A T-shaped link of a building toy joins three coupling ends and lets another link cross it. Measure from the centre, where the axes meet.

- All ends have a 24 mm base with a socket 19 mm wide and 1.9 deep. Two are fixed, with bases 14 mm either side. Their 3 mm keyways, 20.2 mm across, lie square to the link's plane on one and in it on the other.
- The third base, 14 mm down the stem, turns. It hangs on a pivot put in from the centre: head 12.4 mm, 0.4 to 12.3 mm deep, then a 10.5 mm shank.
- Two sprung V teeth on the pivot reach 6.8 mm out, 2.2 to 4.8 mm deep, with 50 degree flanks. They click every 45 degrees.
- The crossing bar, 16 wide and 6.5 thick, lies opposite the stem. Each link's barbs hook the other 5.4 mm behind the crossing face. A child parts them with 8 to 30 N.
- Ends are pulled with 22 N. 40,000 a year.

The crossing bar and the pivot both enter from the same side, so a saddle and a bore share one opening. The piece is moulded in ABS, which is tough, springs enough for a snap and welds to the ends.

The saddle is 16.1 mm wide with cheeks 7.6 high. A leaf 6 wide and 1.1 thick is cut free in each cheek and carries a 0.4 mm barb, so the leaf bends and the cheek stays stiff. Recesses in the bar's own sides take the other link's barbs. The neck, 15.6 mm across, begins 6.2 mm deep, and the barbs stand 15.3 mm apart, so with recesses in the bar alone each would run 0.15 mm into the neck and its leaf would stay bent. Both recesses therefore run on down the neck to 7.6 mm deep, 4.6 wide and 15.1 mm from floor to floor, which leaves 1.3 mm of wall there.

The fixed ends sit on keyed rings 1.7 mm high. The turning end runs on a plain ring of 18.8 mm, with its flange 0.1 mm clear.

The pivot's bore is 12.6 mm, with a shoulder at the bottom that takes the pull. Eight grooves give the 45 degree clicks, and a funnel at the mouth squeezes the teeth in. The neck leaves 1.6 mm of wall round the bore, and 2 mm gussets tie the three flanges together.

The part in FreeCAD (millimetres):

```python
"""Tee middle."""

import math
import FreeCAD as App
import Part
from FreeCAD import Vector

DRAFT = 0.7  # ribs, bores and pockets
PLAY = 0.2  # between mouldings that slide together or turn
LEAD_IN = 0.5  # chamfers that guide one piece into another
TOOTH_NOSE, PRELOAD = 0.3, 0.15  # the tip radius of the pivot's teeth, and how far their grooves keep them sprung
END_R = 12
BARB_W = 4
WINDOW_W = BARB_W + 0.6
SOCKET_D = 19
KEY_W = 3
KEY_R = 10.1
SPIGOT_BORE, SPIGOT_H = 16, 1.7
TEE = 14
BAR_CLOCKS = (0, 90)
FLANGE_RIM, FLANGE_HUB = 1.5, 2
BAR, WEB = 16, 6.5  # the notch is as long as the bar is wide
NOTCH = BAR / 2 + 0.05
CHEEK_H = 7.6  # the cheeks reach back to the flanges, and guide the crossing link
LEAF_W, LEAF_T, LEAF_GAP = 6, 1.1, 0.9  # a leaf let into each cheek carries the barb, so a thumb bends it only until the barb is flush; links cross and part at 17 N
NOTCH_CATCH, NOTCH_BARB = 5.4, 0.4
SWIVEL_HEAD = 12.4
SWIVEL_SHANK = 10.5
SWIVEL_TOP, SWIVEL_CAP, SWIVEL_SHOULDER = -0.4, 1.6, 12.3
SWIVEL_STEPS, DETENT_TIP, DETENT_TOOTH, DETENT_FLANK = 8, 6.8, 2.6, 50
DETENT_AT = App.Placement(Vector(0, 0, SWIVEL_TOP - SWIVEL_CAP - PLAY), App.Rotation(Vector(0, 0, 1), 180 / SWIVEL_STEPS))


def slope(length, degrees=DRAFT):
    return length * math.tan(math.radians(degrees))


def turned(degrees):
    return App.Placement(Vector(), App.Rotation(Vector(0, 0, 1), degrees))


def rounded_rectangle(width, height, radius, z):
    """A centred rectangle at height z; a radius of 0 leaves its corners sharp."""
    x, y = width / 2, height / 2
    if radius == 0:
        return Part.makePolygon([Vector(x, -y, z), Vector(x, y, z), Vector(-x, y, z), Vector(-x, -y, z), Vector(x, -y, z)])
    corners = []
    for sx, sy, start in ((1, 1, 0), (-1, 1, 90), (-1, -1, 180), (1, -1, 270)):
        centre = Vector(sx * (x - radius), sy * (y - radius), z)
        angles = [math.radians(start + step) for step in (0, 45, 90)]
        corners.append([centre + Vector(radius * math.cos(a), radius * math.sin(a), 0) for a in angles])
    edges = []
    for i, corner in enumerate(corners):
        edges.append(Part.Arc(*corner).toShape())
        edges.append(Part.LineSegment(corner[2], corners[(i + 1) % 4][0]).toShape())
    return Part.Wire(edges)


def drafted_block(width, height, radius, amount, taper):
    """A block on z = 0 that narrows upward by the taper."""
    inset = slope(amount, taper)
    top_radius = radius - inset if radius else 0
    return Part.makeLoft([
        rounded_rectangle(width, height, radius, 0),
        rounded_rectangle(width - 2 * inset, height - 2 * inset, top_radius, amount),
    ], True, True)


def lead_in(radius, flare=LEAD_IN, depth=LEAD_IN):
    """The chamfer of a bore whose mouth lies on z = 0 and opens upward."""
    return Part.makeCone(radius - flare / 2, radius + flare, 1.5 * depth, Vector(0, 0, -1.5 * depth))


def v_tooth(reach, flank, depth, nose, grow, z):
    """The outline of a V tooth on +x. Its flanks lie where those of a tooth with its tip at that reach do, whatever its own nose."""
    angle = math.radians(flank)
    apex = reach + TOOTH_NOSE * (1 / math.cos(angle) - 1)
    centre, radius = apex - nose / math.cos(angle), nose + grow
    base = apex - depth - grow
    half = (apex + grow / math.cos(angle) - base) / math.tan(angle)
    x, y = centre + radius * math.cos(angle), radius * math.sin(angle)
    low, high = Vector(base, -half, z), Vector(base, half, z)
    return Part.Wire([
        Part.LineSegment(high, low).toShape(),
        Part.LineSegment(low, Vector(x, -y, z)).toShape(),
        Part.Arc(Vector(x, -y, z), Vector(centre + radius, 0, z), Vector(x, y, z)).toShape(),
        Part.LineSegment(Vector(x, y, z), high).toShape(),
    ])


def tooth_grooves(count, reach, flank, height):
    """Grooves round z, the first on +x, that widen upward."""
    nose = TOOTH_NOSE - 0.1
    groove = Part.makeLoft([
        v_tooth(reach - PRELOAD, flank, 1, nose, 0, 0),
        v_tooth(reach - PRELOAD, flank, 1, nose, slope(height), height),
    ], True, True)
    return [groove.transformed(turned(i * 360 / count).toMatrix()) for i in range(count)]


def keyed_round(grow, inset, z):
    """The section of a link end's socket, with its keys on y. The inset rounds the corners between keys and circle."""
    radius, half = SOCKET_D / 2 + grow, KEY_W / 2 + grow
    angle = math.acos(half / radius)
    corner_y = radius * math.sin(angle)
    x, y = half - inset, KEY_R + grow - inset
    mid_x, mid_y = -half + inset * math.cos(angle / 2), corner_y - inset * math.sin(angle / 2)
    end_x, end_y = -half + inset * math.cos(angle), corner_y - inset * math.sin(angle)
    edges = []
    for side in (1, -1):
        def at(px, py):
            return Vector(side * px, side * py, z)

        edges += [
            Part.LineSegment(at(x, y), at(-x, y)).toShape(),
            Part.LineSegment(at(-x, y), at(-x, corner_y)).toShape(),
            Part.Arc(at(-x, corner_y), at(mid_x, mid_y), at(end_x, end_y)).toShape(),
            Part.Arc(at(end_x, end_y), at(inset - radius, 0), at(end_x, -end_y)).toShape(),
            Part.Arc(at(end_x, -end_y), at(mid_x, -mid_y), at(-x, -corner_y)).toShape(),
            Part.LineSegment(at(-x, -corner_y), at(-x, -y)).toShape(),
        ]
    return Part.Wire(edges)


def spigot(taper=1, keyed=True):
    """The ring on z = 0 that enters a link end's socket: keyed and welded in it, or plain and free to turn."""
    if keyed:
        shoulder = SPIGOT_H - 0.3
        ring = Part.makeLoft([
            keyed_round(-0.02, 0.001, 0),
            keyed_round(-0.02, slope(shoulder, taper), shoulder),
            keyed_round(-0.02, slope(SPIGOT_H, taper) + 0.3, SPIGOT_H),
        ], True, True)
    else:
        ring = Part.makeCylinder((SOCKET_D - PLAY) / 2, SPIGOT_H)
        ring = ring.makeChamfer(0.3, [e for e in ring.Edges if e.CenterOfMass.z > SPIGOT_H - 0.01])
    return ring.cut(Part.makeCone(SPIGOT_BORE / 2, SPIGOT_BORE / 2 + slope(SPIGOT_H, taper), SPIGOT_H))


def flange(taper=1, keyed=True):
    """The disc that carries a link end on z = 0."""
    points = [(0, 0), (END_R, 0), (END_R, -FLANGE_RIM), (3, -FLANGE_HUB), (0, -FLANGE_HUB), (0, 0)]
    profile = Part.Face(Part.makePolygon([Vector(x, 0, z) for x, z in points]))
    disc = profile.revolve(Vector(0, 0, 0), Vector(0, 0, 1), 360)
    return disc.fuse(spigot(taper, keyed)).removeSplitter()


def notch_barbs():
    """A short barb in the middle of each leaf, with a long lead-in and a 30 degree ramp under it."""
    crest, top = NOTCH - NOTCH_BARB, CHEEK_H - 0.1
    points = [(NOTCH + 0.2, NOTCH_CATCH - 0.45), (crest, NOTCH_CATCH + 0.6), (crest, NOTCH_CATCH + 0.8), (NOTCH + 0.1, top), (NOTCH + 0.2, top)]
    barbs = []
    for side in (-1, 1):
        outline = Part.makePolygon([Vector(side * x, -BARB_W / 2, z) for x, z in points + points[:1]])
        barbs.append(Part.Face(outline).extrude(Vector(0, BARB_W, 0)))
    return barbs


def catch_grooves(floor):
    """The recesses in a bar's sides for the barbs of the link that crosses it."""
    wide, high = 2 * NOTCH_BARB + 0.1, CHEEK_H - NOTCH_CATCH
    return [
        Part.makeBox(WINDOW_W, wide, high, Vector(-WINDOW_W / 2, side * BAR / 2 - wide / 2, floor - NOTCH_CATCH - high))
        for side in (-1, 1)
    ]


def facing(length, degrees):
    """The base of an end whose axis lies in the link's plane XZ, turned from +z toward +x."""
    return App.Placement(Vector(), App.Rotation(Vector(0, 1, 0), degrees)) * App.Placement(Vector(0, 0, length), App.Rotation())


def bar_ends(length):
    return [facing(length, way) * turned(clock) for way, clock in zip((-90, 90), BAR_CLOCKS)]


def leaf_reliefs():
    """A U-shaped slot down each cheek, which leaves its barb on a leaf."""
    back = NOTCH + LEAF_T
    slot = drafted_block(2 * (back + LEAF_GAP), LEAF_W + 2 * LEAF_GAP, 0.6, CHEEK_H + 1, -DRAFT)
    return slot.cut(drafted_block(2 * back, LEAF_W, 0, CHEEK_H + 1, DRAFT))


def bar_section(reach, y):
    """The bar's outline at y, drawn in by the draft."""
    inset = slope(abs(y))
    tilt = math.atan(0.5)  # of the lead-in from the notch's wall
    half = [
        (NOTCH + inset, -inset),
        (NOTCH + inset, CHEEK_H - LEAD_IN - inset * math.tan(tilt / 2)),
        (NOTCH + LEAD_IN / 2 + inset * math.tan(math.pi / 4 - tilt / 2), CHEEK_H - inset),
        (reach - inset, CHEEK_H - inset),
        (reach - inset, -WEB + inset),
    ]
    points = half + [(-x, z) for x, z in half[::-1]]
    return Part.makePolygon([Vector(x, y, z) for x, z in points + points[:1]])


def notched_bar(length, cored):
    """The middle of the straight and T links: two flanges on x, and a notch that opens to +z and lets two links cross in one plane."""
    reach = length - FLANGE_RIM + 0.2
    bar = Part.makeLoft([bar_section(reach, y) for y in (-BAR / 2, 0, BAR / 2)], True, True)
    bar = bar.cut(leaf_reliefs())
    bar = bar.multiFuse(notch_barbs())
    bar = bar.multiFuse([flange().transformed(end.toMatrix()) for end in bar_ends(length)]).removeSplitter()
    for side in (-1, 1):  # web and cheeks are cored out from both ends
        for z, wide, high, deep in (
            (-WEB / 2 + 0.1, BAR - 4, WEB - 3.2, cored),
            (CHEEK_H / 2 - 0.7, BAR - 5, CHEEK_H - 2.6, length - NOTCH - LEAF_T - LEAF_GAP - 1.3),
        ):
            pocket = drafted_block(high, wide, 1, deep, 1)
            place = App.Placement(Vector(side * length, 0, z), App.Rotation(Vector(0, 1, 0), -90 * side))
            bar = bar.cut(pocket.transformed(place.toMatrix()))
    return bar


def swivel_seat():
    """The round socket in the floor of the T link's notch, with the grooves of the detent and a funnel that squeezes its spring."""
    radius, depth = (SWIVEL_HEAD + PLAY) / 2, SWIVEL_SHOULDER + PLAY / 2
    seat = Part.makeCone(radius - slope(depth), radius, depth, Vector(0, 0, -depth))
    place = DETENT_AT * App.Placement(Vector(0, 0, -DETENT_TOOTH - 2 * PLAY), App.Rotation())
    grooves = [g.transformed(place.toMatrix()) for g in tooth_grooves(SWIVEL_STEPS, DETENT_TIP, DETENT_FLANK, WEB)]
    return seat.multiFuse(grooves + [lead_in(radius, DETENT_TIP + PLAY - radius, 1.4)])


middle = notched_bar(TEE, TEE - NOTCH)

# the stem's neck
neck_h = TEE - WEB - 1
middle = middle.fuse(Part.makeCylinder(BAR / 2 - 0.2, neck_h, Vector(0, 0, -WEB + 0.3 - neck_h)))
for groove in catch_grooves(0):  # the recesses run on down the neck, so that it can't keep the barbs bent
    middle = middle.cut(groove)

# gussets between the three flanges
gusset_w, gusset_h = 2 * (TEE - 1.2), TEE - WEB - 0.9
gussets = Part.makeBox(gusset_w, 2, gusset_h, Vector(-gusset_w / 2, -1, -WEB + 0.3 - gusset_h))
stem_end = flange(keyed=False).transformed(facing(TEE - PLAY / 2, 180).toMatrix())
middle = middle.multiFuse([gussets, stem_end]).removeSplitter()

middle = middle.cut(swivel_seat())
middle = middle.cut(Part.makeCylinder((SWIVEL_SHANK + PLAY) / 2, TEE, Vector(0, 0, -SWIVEL_SHOULDER - TEE)))

result = middle.removeSplitter()
Part.show(result)
```
